On the back of a patrol robot, one panel carries the emergency stop button and lets a depth camera look out. In mm, x is from the middle, y forward, z from the floor. White shells end at x = ±136.5, the hatch above at z = 953 and the hatch below near z = 672. The shared outer surface runs on the centre line through y = −388 at z = 675, −332 at 760, −303 at 875 and −285 at 950. The button needs a 22.5 hole at x = 67, z = 852, on a flat backed by a metal wall whose face is y = −232. Its 32 mm head stands 24 off the flat. A gloved hand must reach it, but a passing bag must not press it. The camera is 90 × 25 at z = 909. Fingers must get behind the upper hatch's edge between x = −116 and −41. Bonded to its back are four lugs, screwed to the frame, and three parts that keep rain out: a sleeve round the camera, a closed pocket behind the finger openings and a gutter along the lower edge. It stands in rain; 50 a year.

The metal wall fixes how deep the button sits: with a 3 mm panel its flat is at y = −235, and the head ends about 47 mm inside the body's surface. A bag slides past it, while a hand goes in.

So the panel gets a recess, nominally 194 mm wide. Vacuum forming suits one deep shape at 50 a year, in ABS, which draws well and takes paint. The sides lean by about 3°, so the panel leaves its tool. Corners of 25 mm, 10 mm at the back and 6 mm at the mouth keep the sheet from thinning sharply. It still thins: the recess has about 2.3 times the area of its mouth, so a 3 mm sheet would average only 1.3 mm in it. The sheet therefore starts at 4 mm and draws down to 3 mm round the mouth. The panel round the mouth is about as large as the mouth itself, which leaves (2 × 4 − 3) / 2.3, or about 2 mm, inside. A 30 mm ABS washer, nominally 1 mm thick, is cemented behind the button's flat and packs it out to 3 mm against the metal wall. The gutter reaches under the recess floor, and its adhesive fills the 1 mm that the thinner sheet leaves there. The floor slopes down to the mouth by about 7°, so rain runs out. A ledge crosses the back at z = 745.

The camera looks through a 92 × 28 slot. A slot and a 26 mm scoop in the top edge give the fingers their grip. Gaps are 3 mm at the sides and 2 mm at the hatches.

The model, in build123d:

```python
"""Recess panel."""

import functools
import math
from build123d import *

SIDES = (1, -1)  # right, left
UP = (0, 0, 1)
BACK = (0, -1, 0)
RIGHT = (1, 0, 0)
PANEL_HOLE = 22.5  # IEC 60947-5-1 cut-out for buttons, 22.3 to 22.7
SKIN = [  # height, half width, rear, front, sag of the sides, sag of the ends, corner blend
    (160, 338, -579, 579, 12, 42, 75),
    (300, 335, -571, 572, 13, 42, 76),
    (440, 329, -556, 561, 15, 41, 78),
    (520, 321, -538, 547, 17, 40, 80),
    (580, 311, -503, 517, 19, 39, 82),
    (628, 297, -449, 467, 22, 38, 82),
    (675, 280, -388, 406, 24, 35, 78),
    (718, 267, -351, 365, 26, 32, 72),
    (760, 259, -332, 344, 27, 30, 66),
    (800, 255, -321, 334, 27, 29, 62),
    (875, 248, -303, 325, 26, 27, 60),
    (950, 241, -285, 316, 25, 26, 60),
    (1020, 233, -261, 305, 24, 25, 60),
    (1072, 223, -232, 291, 22, 23, 60),
    (1108, 205, -192, 269, 20, 20, 60),
    (1131, 173, -132, 236, 16, 16, 55),
    (1143, 120, -52, 190, 11, 11, 44),
    (1147, 45, 35, 125, 4, 4, 20),
]
WALL = 3
RECESS_WALL = 2  # the 4 mm sheet draws down to WALL round the mouth, and to this inside
PACK_D = 30  # washer cemented behind the button's flat, which makes it up to WALL
GAP = 2
FAR = 1300
SPINE_HALF = 133.5
UPPER_SEAM_Z = 952
LOWER_SEAM = 33  # along the skin, above the lower lock
RECESS_W, RECESS_TOP, RECESS_R, RECESS_BACK, RECESS_DRAFT = 194, 882, 25, -235, (-3, 5)  # its walls have draft
RECESS_BLEND, MOUTH_BLEND = 10, 6
RECESS_MOUTH, RECESS_FLOOR, LEDGE = (-400, 682), 701, (-270, 745)  # floor's y, z at the mouth; its z at the back; the ledge's y, z
DEPTH_W = 92
DEPTH_H = 28
DEPTH_Z = 909
SLOT_X = (-116, -70)
SLOT_LOW = 938
SCOOP_X = -54
SCOOP_D = 26
SCOOP_LOW = 929
STOP_AT = (67, RECESS_BACK, 852)
LOCK_Z = (653, 1003)


def place(origin, z_dir=UP, x_dir=None):
    return Location(Plane(origin, x_dir=x_dir, z_dir=z_dir))


def slab(x0, x1, y0, y1, z0, z1):
    return Solid.make_box(x1 - x0, y1 - y0, z1 - z0, Plane((x0, y0, z0)))


def rod(d, z0, z1, x=0, y=0):
    return Solid.make_cylinder(d / 2, z1 - z0, Plane((x, y, z0)))


def drills(places, d, reach=12):
    """Holes of one size along the z axes of some places."""
    return [rod(d, -reach, reach).moved(p) for p in places]


STEPS = [math.hypot(b[0] - a[0], max(abs(v - u) for u, v in zip(a[1:4], b[1:4]))) for a, b in zip(SKIN, SKIN[1:])]
RATES = [[(v - u) / h for u, v in zip(a, b)] for a, b, h in zip(SKIN, SKIN[1:], STEPS)]
SLOPES = [RATES[0], *([(p * g + q * h) / (g + h) for p, q in zip(a, b)] for a, b, h, g in zip(RATES, RATES[1:], STEPS, STEPS[1:])), [0, *RATES[-1][1:]]]


def row(s):
    """The row of SKIN at s along the profile, on smooth curves through the given rows."""
    k = 0
    while k < len(STEPS) - 1 and s > STEPS[k]:
        s, k = s - STEPS[k], k + 1
    t, h = s / STEPS[k], STEPS[k]
    return [(1 + 2 * t) * (1 - t) ** 2 * a + t * (1 - t) ** 2 * h * p + t * t * (3 - 2 * t) * b + t * t * (t - 1) * h * q for a, b, p, q in zip(SKIN[k], SKIN[k + 1], SLOPES[k], SLOPES[k + 1])]


def plan(z, half, rear, front, side_sag, end_sag, blend):
    """A level outline as eight tangent conics (two ends, two sides, four corners), each by its three poles."""
    mid, long = (front + rear) / 2, (front - rear) / 2
    wide, deep = half - side_sag, long - end_sag
    x1, y2 = wide - blend, deep - blend
    drop, lean = end_sag * (x1 / wide) ** 2, side_sag * (y2 / deep) ** 2
    y1, x2, p, q = long - drop, half - lean, 2 * drop / x1, 2 * lean / y2
    x = (x2 - q * (y1 + p * x1 - y2)) / (1 - p * q)
    poles = [(-x1, -y1), (0, -long - drop), (x1, -y1), (x, p * (x - x1) - y1), (x2, -y2), (half + lean, 0), (x2, y2), (x, y1 - p * (x - x1))]
    ring = [(way * u, mid + way * v, z) for way in SIDES for u, v in poles]
    return [(ring[k], ring[k + 1], ring[(k + 2) % 16]) for k in range(0, 16, 2)]


def skin_point(s, conic, t, depth):
    def on(s, t):
        return Vector(*((1 - t) ** 2 * a + 2 * t * (1 - t) * b + t * t * c for a, b, c in zip(*plan(*row(s))[conic])))

    return on(s, t) - (on(s, t + 0.001) - on(s, t - 0.001)).cross(on(s + 0.1, t) - on(s - 0.1, t)).normalized() * depth


@functools.cache
def skin(depth=0, count=48):
    """The whole body as one solid, or what lies a given depth under its surface."""
    rings = []
    for i in range(count + 1):
        net = [[skin_point(sum(STEPS) * i / count, conic, t / 4, depth) for t in range(4)] for conic in range(8)]
        if i in (0, count):
            net = [[Vector(p.X, p.Y, SKIN[-1][0] - depth if i else SKIN[0][0] - depth / 4) for p in points] for points in net]
        rings.append(Wire([Edge.make_spline(net[k] + net[(k + 1) % 8][:1], parameters=[0, 1, 2, 3, 4]) for k in range(8)]))
    return Solid.make_loft(rings)


@functools.cache
def on_skin(start, way, depth=0):
    """Where a line from inside meets the skin, and the outward normal there."""
    if (start[0], way[0]) < (0, 0):  # the left side mirrors the right
        return tuple(Vector(-v.X, v.Y, v.Z) for v in on_skin((-start[0], *start[1:]), (-way[0], *way[1:]), depth))
    point, normal = max(skin(depth).find_intersection_points(Axis(start, way)), key=lambda hit: hit[0].dot(Vector(way)))
    return point, normal * math.copysign(1, normal.dot(Vector(way)))


LOCKS = [place(point, normal, Vector(RIGHT).cross(normal)) for point, normal in (on_skin((0, 0, z), BACK) for z in LOCK_Z)]  # where the hatches' locks sit, x downhill
LOWER_GAP = LOCKS[0] * Location((-LOWER_SEAM, 0, 0), 180)  # in the seam over the lower hatch, x uphill
STOP = place(STOP_AT, BACK, RIGHT)


def spine(y0, y1, z0, z1, half=SPINE_HALF):
    return slab(-half, half, y0, y1, z0, z1)


def past_lower_seam(way):
    """What lies above (1) or below (-1) the lower hatch's seam, with the gap."""
    near = -way * GAP / 2
    return slab(*sorted((near, near + way * 150)), -200, 200, -100, 100).moved(LOWER_GAP)


def recess(grow):
    """The room of the rear recess with its ledge, or that room grown by a wall."""
    with BuildPart() as part:
        for y, floor, draft in ((*RECESS_MOUTH, RECESS_DRAFT[0]), (RECESS_BACK + grow, RECESS_FLOOR, RECESS_DRAFT[1])):
            with BuildSketch(Plane.XZ.offset(-y)), Locations((0, (floor + RECESS_TOP - draft) / 2)):
                RectangleRounded(RECESS_W + 2 * (grow - draft), RECESS_TOP - draft - floor + 2 * grow, RECESS_R + grow)
        loft()
        with BuildSketch(Plane.YZ), Locations(Location(LEDGE, 3) * Pos(grow, -grow)):
            RectangleRounded(120, 120, 12 - grow, align=(Align.MIN, Align.MAX))
        extrude(amount=RECESS_W, both=True, mode=Mode.SUBTRACT)
        fillet([e for e in part.edges() if e.bounding_box().min.Y > LEDGE[0] - 1 and not tangent_edge(part.part, e)], RECESS_BLEND + grow)
    return part.part


def tangent_edge(shape, edge):
    first, second = (face.normal_at(edge @ 0.5) for face in shape.faces() if any(e.is_same(edge) for e in face.edges()))
    return first.dot(second) > 0.99


@functools.cache
def recessed_skin(depth):
    """The body round the recess, or what lies a given depth under its surface, but no deeper than RECESS_WALL behind the recess."""
    with BuildPart() as part:
        add(skin(depth))
        add(slab(-FAR, FAR, -440, -180, 400, FAR), mode=Mode.INTERSECT)
        add(recess(min(depth, RECESS_WALL)), mode=Mode.SUBTRACT)
        face = part.faces().filter_by(lambda f: len(f.inner_wires()) == 1).sort_by(SortBy.AREA)[-1]
        fillet(face.inner_wires()[0].edges(), MOUTH_BLEND - depth)
    return part.part


def rear_openings():
    """As seen from behind: the depth camera's window, the slot under the upper hatch and its thumb scoop."""
    top = UPPER_SEAM_Z + 12
    return [
        SlotOverall(DEPTH_W, DEPTH_H).moved(Pos(0, DEPTH_Z)),
        RectangleRounded(SLOT_X[1] - SLOT_X[0], top - SLOT_LOW, 3.5, align=Align.MIN).moved(Pos(SLOT_X[0], SLOT_LOW)),
        SlotOverall(top + 10 - SCOOP_LOW, SCOOP_D, rotation=90).moved(Pos(SCOOP_X, (top + 10 + SCOOP_LOW) / 2)),
    ]


def behind_panel(outlines, floor):
    return [extrude(Plane.XZ.offset(-floor) * outline, 60) for outline in outlines]


openings = behind_panel(rear_openings(), -266) + drills([STOP], PANEL_HOLE)
packed_flat = rod(PACK_D, -WALL, 0).moved(STOP)  # sheet and washer together
with BuildPart() as part:
    add(recessed_skin(0))
    add(spine(-410, -200, 640, UPPER_SEAM_Z - GAP / 2), mode=Mode.INTERSECT)
    add([recessed_skin(WALL) - packed_flat, past_lower_seam(-1)] + openings, mode=Mode.SUBTRACT)

result = part.part
```
